- Soft bush between a flight camera and the right wall of its cage. It holds the camera at a chosen tilt and damps vibration.
- Datum: camera axis, x forward, y up, z outward from the wall's inner face, mm.
- It presses from inside into a window in a web 2.9 thick. Window corners: (8.6, −3.4), (0.5, −7), (−3.3, −4.8), (−8.6, 2.3), (0, 6.9), (3, 6), (6.5, 2.2), rounded to 1.7.
- The camera is 20 or 19 wide, so its side lies 1.5 or 2 inside the wall.
- Two M2 screws a side, about 5.8 apart, the upper one as pivot. The lens must tilt up by 40°.
- No screw may be used to fix it to the wall.
- 800 a year, outdoors. Our printers can't run soft filament.

Damping and a fit without screws both call for a soft plug, so this is TPU, moulded because soft filament can't be printed here.

The plug follows the window but is 0.3 mm wider all told, and its leading edge is chamfered 0.3 mm so that it starts easily. At 2.9 mm high it ends flush with the web. On the inside a flange reaches 1 mm past the window and is 1.5 mm thick. That exactly fills the gap beside a 20 mm camera. With a 19 mm one the screws close the last 0.5 mm.

The upper screw sits in a short straight slot, which allows for cameras with slightly different hole spacing. The lower one runs in an arc about 5.8 mm from that slot's upper end. The arc swings forward through about 43°, which should give the lens the 40° asked. Both are 2.4 mm wide for M2 screws, and friction holds the angle.

CAD program (build123d, mm):

```python
"""Right camera insert."""

from build123d import *

M2_LOOSE = 2.4
PLUG_GRIP = 0.3  # a soft plug is so much wider than its opening
LEAD_IN = 0.3
CAMERA_WIDTH = 20
CAGE_INNER_X, CAGE_T, CAGE_WEB_T, CAGE_R = 11.5, 5, 2.9, 1.7
CAGE_WINDOW = [(-8.6, -3.4), (-0.5, -7), (3.3, -4.8), (8.6, 2.3), (0, 6.9), (-3, 6), (-6.5, 2.2)]
INSERT_FLANGE = 1
INSERT_SLOT, INSERT_ARC = [(-0.2, 3.3), (1.8, 1)], [(-4.6, -0.6), (-3, -1.9), (-0.7, -2.4)]


def outline(corners, outer=0, inner=0, plane=Plane.XY):
    """A sketch through the corners, rounded by outer where they point out and by inner where they point in."""
    if sum(a[0] * b[1] - a[1] * b[0] for a, b in zip(corners, corners[1:] + corners[:1])) < 0:
        corners = corners[::-1]
    points = [Vector(*corner[:2]) for corner in corners]
    with BuildSketch() as sketch:
        Polygon(*points, align=None)
        for k, (corner, point) in enumerate(zip(corners, points)):
            points_out = (point - points[k - 1]).cross(points[(k + 1) % len(points)] - point).Z > 0
            radius = corner[2] if len(corner) > 2 else outer if points_out else inner
            if radius:
                fillet(sketch.vertices().sort_by_distance(point)[0], radius)
    return plane * sketch.sketch


def soft_plug(opening, height):
    """A push fit for this opening, with a lead-in."""
    body = offset(opening, PLUG_GRIP / 2)
    with BuildPart() as plug:
        extrude(body, height)
        chamfer(plug.edges().group_by(Axis.Z)[-1], LEAD_IN)
    return plug.part


def make_left_camera_insert():
    window = outline(CAGE_WINDOW, CAGE_R)
    flange, plug = offset(window, INSERT_FLANGE), soft_plug(window, CAGE_WEB_T)
    with BuildPart() as insert:
        extrude(flange, CAMERA_WIDTH / 2 - CAGE_INNER_X)
        add(plug)
        with BuildSketch():
            SlotArc(Edge.make_line(*INSERT_SLOT), M2_LOOSE)
            SlotArc(Edge.make_three_point_arc(*INSERT_ARC), M2_LOOSE)
        extrude(amount=CAGE_T, both=True, mode=Mode.SUBTRACT)
    return insert.part


result = mirror(make_left_camera_insert(), Plane.YZ)
```
